All the lift of a drone's propeller, 160 N, passes from the shaft into the lower bearing through this part. Its datum is the bearing's lower face. The inner ring has a 15 mm bore and is 19.2 mm across, with the seal just outside it; the shaft's end lies 0.5 mm above the face and has an M6 thread, whose countersunk screw, 13.44 mm across the head and 3.72 mm high, clamps with up to 5 kN. A fixed deck lies 4.5 mm below the face and carries an upstanding ring of 24 mm bore. The part spins at up to 4,440 rpm in damp air. 15,000 a year are needed.

Only 4.5 mm lies between bearing and deck, so the screw head has to sink into the part. A disc 3.8 mm thick just hides the 3.72 mm head and leaves 0.7 mm of running clearance.

The diameter is 18.5 mm: smaller than the inner ring's 19.2 mm, so it never touches the seal, and more than 2 mm clear of the deck's ring. It presses on the ring between 15 and 18.5 mm diameter, 92 mm². Clamp and lift together, 5.16 kN, give 56 MPa.

The hole is 6.6 mm, with a 90° countersink that opens to 13.44 mm. The cone centres the disc on the shaft as the screw is tightened. The shaft's end stays clear, so the full clamp goes into the bearing ring.

Stainless 303 resists the damp and cuts freely. The part is turned, drilled and countersunk from bar, and the bearing face is cut in a second set-up.

The part in FreeCAD (millimetres):

```python
"""Retainer. Origin: the middle of the countersunk face, toward the deck; the bearing's lower face, the brief's datum, is at z = 3.8."""

import FreeCAD as App
import Part
from FreeCAD import Vector

LEAD_IN = 0.4
SPACER_D = 18.5
RETAINER_T = 3.8
HEADS = {"ISO4762": {2: (3.8, 2, 1.5), 4: (7, 4, 3)}, "ISO7380": {2.5: (4.7, 1.4, 1.5), 3: (5.7, 1.65, 2)}, "ISO7045": {2: (4, 1.6, 0)}, "ISO10642": {6: (13.44, 3.72, 4)}}
CLEAR = {2: 2.4, 2.5: 2.7, 3: 3.4, 4: 4.5, 6: 6.6}


def turned(outline):
    """The section (radius, height) of a round piece."""
    points = [Vector(r, 0, z) for r, z in outline]
    return Part.Face(Part.makePolygon(points + points[:1]))


sink, hole = HEADS["ISO10642"][6][0] / 2, CLEAR[6] / 2
section = turned([(sink, 0), (SPACER_D / 2 - LEAD_IN, 0), (SPACER_D / 2, LEAD_IN), (SPACER_D / 2, RETAINER_T), (hole, RETAINER_T), (hole, sink - hole)])
retainer = section.revolve(Vector(0, 0, 0), Vector(0, 0, 1), 360)

result = retainer
Part.show(result)
```
